Four capacitor cans with live cases are soldered under a circuit board whose underside carries motor copper. Up to 707 V lies between the two. Design the insulation that goes between them, over the full face of every can.

All positions are from the centre of the lowest can, x across and y up, in mm.
- Cans: 35 diameter at x 0, y 0, 37, 77.5 and 114.5. Each has two pins, 1.5 x 0.8, at 5 above and below its centre.
- The board rests directly on plastic bosses of 6 diameter at (-13, -18.5), (13.5, -17.2) and (13.5, 55). Nothing may get between them and the board.
- A transformer pin of 0.8 sticks out of the board at (-21.3, 116.8).
- The board ends at x 18.7 and y -22.5.

The cans run near 65 °C by estimate, and the part must not feed a fire. One per drive, 40,000 drives a year.

A flat sheet is enough, so I cut it from 0.5 mm flame-retardant polycarbonate film on a steel-rule die. At about 15 kV/mm it stands some 7.5 kV, against 707 V in service.

One piece covers all four cans, 39.7 x 156.5 mm. It overlaps them by 3.5 mm at both ends and by 1.2 mm at the board's edge. Eight 2.2 mm holes pass the pins, which measure 1.7 mm from corner to corner.

Three notches keep the film at least 0.8 mm clear of the bosses; caught there, it would lift the board by 0.5 mm. The notches' inner corners have a radius of 3.5 mm, but 4.5 mm at the lower right boss. This matters most there, where a sharp corner would lie 16.3 mm from the can's centre and bare its edge at 17.5. A radius of 3.5 mm would still bare it by 0.15 mm when the film slips on the pins. The larger one keeps the film 0.6 mm beyond that edge, and 0.25 mm when it has slipped.

Near the top the left edge steps in by 2 mm, to pass the transformer's pin with 1.9 mm of air.

The holes are small because they alone keep the film in place. Holes of 4 mm would let it slip on the pins by 1.2 mm across and 1.5 mm along, so it could catch on a boss, and could bare the lowest can's edge by 0.7 mm at the lower right boss. In its 2.2 mm holes the film slips by 0.4 mm at most, clears the bosses and covers every can.

The film holds off the voltage only where it lies. Round its edge at the lower right boss, the way from can to board is just 1.1 mm, and 0.75 mm when the film has slipped. The boss stands 1.4 mm from the can's edge, so the film can't reach much further. I therefore ask the board's designer to keep the motor copper 4 mm from the cans, measured round the film's edge and through its holes.

The part in CadQuery (millimetres):

```python
"""Capacitor film. It lies between the live cans and the motor phases' copper.

The origin is the drive's; the centre of the lowest can lies at (52, 60.5).
"""

import math
import cadquery as cq


def span(middle, size):
    return (middle - size / 2, middle + size / 2)


BOSS = 6
BOARD_SCREWS = [(-39, 42), (39, 42), (-66.5, 203), (66.5, 203)]
TRAY_LEGS = [(-65.5, 43.3), (65.5, 43.3), (65.5, 115.5), (-4, 180), (-65.5, 180)]
POWER_WIDTH = 141.4
CAN_X = 52
CANS = [(CAN_X, y) for pair in (79, 156.5) for y in span(pair, 37)]  # each pair shares a potential
CAN_PINS = [(0, -5), (0, 5)]
CAN_LEADS = [(x + u, y + v) for x, y in CANS for u, v in CAN_PINS]
CAN_FILM, CAN_FILM_X, CAN_FILM_Y, CAN_FILM_HOLE, CAN_FILM_STEP = 0.5, (31, POWER_WIDTH / 2), (39.5, 196), 2.2, (33, 168)  # the holes keep the film in place on the cans' pins


def film_corners():
    """It is notched round the base's bosses, and steps back from the transformer's pin. The largest radius covers the lowest can's edge."""
    (left, right), (low, top), (step_x, step_y), room = CAN_FILM_X, CAN_FILM_Y, CAN_FILM_STEP, BOSS / 2 + 1
    (screw_x, screw_y), (leg_x, first), (_, second) = BOARD_SCREWS[1], *TRAY_LEGS[1:3]
    corners = [(left, screw_y + room), (screw_x + room, screw_y + room, 3.5), (screw_x + room, low), (leg_x - room, low), (leg_x - room, first + room, 4.5),
               (right, first + room), (right, second - room), (leg_x - room, second - room, 3.5), (leg_x - room, second + room, 3.5), (right, second + room),
               (right, top), (step_x, top), (step_x, step_y), (left, step_y - 2)]
    return [(*corner, 1)[:3] for corner in corners]


corners = film_corners()
film = cq.Workplane("XY").polyline([corner[:2] for corner in corners]).close().extrude(CAN_FILM)

for radius in sorted({corner[2] for corner in corners}):
    places = [corner[:2] for corner in corners if corner[2] == radius]
    film = (
        film.edges("|Z")
        .filter(lambda e: any(math.dist((e.Center().x, e.Center().y), place) < 1e-4 for place in places))
        .fillet(radius)
    )

result = film.cut(cq.Workplane("XY").pushPoints(CAN_LEADS).circle(CAN_FILM_HOLE / 2).extrude(CAN_FILM))
```
